- Job: the last gear of a tracked robot's drive. It turns the hub that carries the track's front wheel.
- Datum: the face of the hub bearing's inner ring is 0; distances run inboard.
- Shaft: 30 mm, with a key 8 wide and 16 long, centred at 9 and standing 1.9 above the shaft. A snap ring sits at 18.
- Mate: 22 teeth, module 2, 20°, between 6 and 18, at 66 mm centres.
- Room: a wall at 3 has a 43 mm opening round the shaft. A cover leaves 47.5 mm radius round the gear.
- Load: 17 N m at 212 rpm, 38 N m peak, both ways, in grease.
- Need: 120 a year. Low mass matters.

The centre distance settles the teeth: 2 x 66 / 2 - 22 = 44. Their tips reach 46 mm radius, 1.5 mm inside the cover.

At 38 N m the tooth force is 38 / 0.044 = 864 N. Over a 12 mm face that bends the teeth with about 90 MPa. The flanks decide the hardening: they carry about 660 MPa at this peak and 440 MPa at 17 N m. 42CrMo4, quenched and tempered to about 300 HB, bears some 700 MPa for good, so it needs no case-hardening here. The blank is turned, the keyway broached and the teeth hobbed, then the gear is blackened.

A 39 mm boss, 6 mm long, passes through the wall's opening and bears on the bearing's inner ring. The snap ring holds the other face, so no screw is needed. The teeth stay 3 mm clear of the wall.

The last 1 mm of the boss is turned down to 33.5 mm. The bearing's inner ring is only about 35 mm across, so a boss of 39 mm right to its end would overhang the standing seal by 2 mm all round, with just 0.4 mm between them, and might rub on it. With the smaller end, that gap is 1.4 mm. The keyway cuts through this end on one side, but the key stops 1 mm short of the bearing, so it still bears on the full boss.

Nine 15 mm holes on a 57 mm circle take out mass. They leave 5.5 mm under the tooth roots and 4.5 mm between holes. The keyway points between two of them.

CAD program (build123d, mm):

```python
"""Hub gear. z runs outboard; the bearing's face, the brief's 0, is at z = 155."""

import math
from build123d import *

LEAD_IN = 0.5
SLIP = 0.04  # added to the bore, so that the gear slides on to the shaft
HUB_D = 30
HUB_BEARING_S = (155, 184)
SPUR_MODULE = 2
HUB_GEAR_TEETH = 44
GEAR_S = (137, 149)
BACKLASH = 0.12
X, Y, Z = Vector(1, 0, 0), Vector(0, 1, 0), Vector(0, 0, 1)
CUT = Mode.SUBTRACT
HANGING = (Align.CENTER, Align.CENTER, Align.MAX)


def polar(r, degrees):
    return r * math.cos(math.radians(degrees)), r * math.sin(math.radians(degrees))


def circle_of(pcd, count, first=0):
    return [polar(pcd / 2, first + 360 * k / count) for k in range(count)]


def on(axis, level, spots, middle=(0, 0)):
    """Points on a face across that axis; spots give the two other coordinates in the order x, y, z."""
    k = "xyz".index(axis)
    return [Vector(*flat[:k], level, *flat[k:]) for flat in ((a + middle[0], b + middle[1]) for a, b in spots)]


def outline(*corners):
    """A polygon; a third number rounds that corner."""
    with BuildSketch() as sketch:
        Polygon(*[c[:2] for c in corners], align=None)
        for x, y, r in (c for c in corners if len(c) > 2 and c[2]):
            fillet(sketch.vertices().sort_by_distance((x, y))[0], r)
    return sketch.sketch


def panel(a0, a1, b0, b1, r=0):
    return outline((a0, b0, r), (a1, b0, r), (a1, b1, r), (a0, b1, r))


def extrude_along(axis, sketch, start, end, mode=Mode.ADD):
    plane = {"x": Plane.YZ.offset(start), "y": Plane.XZ.offset(-start), "z": Plane.XY.offset(start)}[axis]
    extrude(plane * sketch, amount=end - start, dir={"x": X, "y": Y, "z": Z}[axis], mode=mode)


def half_section(profile):
    """(radius, z) of a turned profile that is given as (diameter, z); a third number chamfers that corner."""
    corners = [Vector(p[0] / 2, p[1]) for p in profile]
    points = []
    for k, (p, corner) in enumerate(zip(profile, corners)):
        neighbours = corners[k - 1], corners[(k + 1) % len(corners)]
        points += [corner + (n - corner).normalized() * p[2] for n in neighbours] if len(p) > 2 else [corner]
    return [(p.X, p.Y) for p in points]


def turn(profile, mode=Mode.ADD, at=Plane.XY):
    revolve(at * (Plane.XZ * outline(*half_section(profile))), Axis(at.origin, at.z_dir), mode=mode)


def mouths(spots, out):
    return Locations(*[Plane(p, z_dir=out).location for p in spots])


def drill(spots, out, d, depth):
    with mouths(spots, out):
        Cylinder(d / 2, depth, align=HANGING, mode=CUT)


def half_tooth(module, teeth, backlash, r):
    """Half the thickness of an involute tooth of 20 degrees at that radius, as an angle."""
    pitch_r, pressure = module * teeth / 2, math.radians(20)
    roll = math.acos(min(1, pitch_r * math.cos(pressure) / r))
    return math.degrees(math.pi / 2 / teeth - backlash / 2 / pitch_r + math.tan(pressure) - pressure - math.tan(roll) + roll)


def gear_outline(module, teeth, backlash, addendum=1, dedendum=1.25):
    """One tooth stands on +x."""
    root, tip = module * (teeth / 2 - dedendum), module * (teeth / 2 + addendum)
    low = max(module * teeth / 2 * math.cos(math.radians(20)), root)
    flank = [(r, half_tooth(module, teeth, backlash, r)) for r in (low + (tip - low) * k / 5 for k in range(6))]
    foot, crest = flank[0][1], flank[-1][1]
    edges = []
    for middle in (360 * k / teeth for k in range(teeth)):
        for side in (-1, 1):
            edges.append(Edge.make_spline([Vector(*polar(r, middle + side * half)) for r, half in flank]))
            if low > root:
                edges.append(Edge.make_line(polar(root, middle + side * foot), polar(low, middle + side * foot)))
        edges.append(Edge.make_three_point_arc(*[polar(tip, middle + side * crest) for side in (-1, 0, 1)]))
        edges.append(Edge.make_three_point_arc(*[polar(root, middle + a) for a in (foot, 180 / teeth, 360 / teeth - foot)]))
    return Face(Wire.combine(edges)[0])


def keyway(width, reach, start, end):
    extrude_along("z", panel(0, reach, -width / 2, width / 2), start, end, CUT)


HUB_KEY = (8, 5, 16, 3.1)
HUB_GEAR_BORE = HUB_D + SLIP
BOSS_END_D, BOSS_END_L = 33.5, 1  # touches only the bearing's inner ring, and keeps the boss off its seal


def gear_tip(teeth):
    return SPUR_MODULE * (teeth + 2)


HUB_GEAR_BLANK = [(HUB_GEAR_BORE, GEAR_S[0], 0.3), (gear_tip(HUB_GEAR_TEETH), GEAR_S[0]), (gear_tip(HUB_GEAR_TEETH), GEAR_S[1]), (39, GEAR_S[1]), (39, HUB_BEARING_S[0] - BOSS_END_L),
                  (BOSS_END_D, HUB_BEARING_S[0] - BOSS_END_L), (BOSS_END_D, HUB_BEARING_S[0]), (HUB_GEAR_BORE, HUB_BEARING_S[0], LEAD_IN)]
HUB_GEAR_KEYWAY = (HUB_KEY[0], HUB_D / 2 + 2)


def cut_teeth(teeth, module=SPUR_MODULE, faces=GEAR_S, backlash=BACKLASH):
    with BuildSketch() as gaps:
        Circle(module * (teeth / 2 + 2))
        add(gear_outline(module, teeth, backlash), mode=CUT)
    extrude_along("z", gaps.sketch, *faces, CUT)


with BuildPart() as gear:
    turn(HUB_GEAR_BLANK)
    cut_teeth(HUB_GEAR_TEETH)
    keyway(*HUB_GEAR_KEYWAY, GEAR_S[0], HUB_BEARING_S[0])
    drill(on("z", GEAR_S[1], circle_of(57, 9, 20)), Z, 15, GEAR_S[1] - GEAR_S[0])

result = gear.part
```
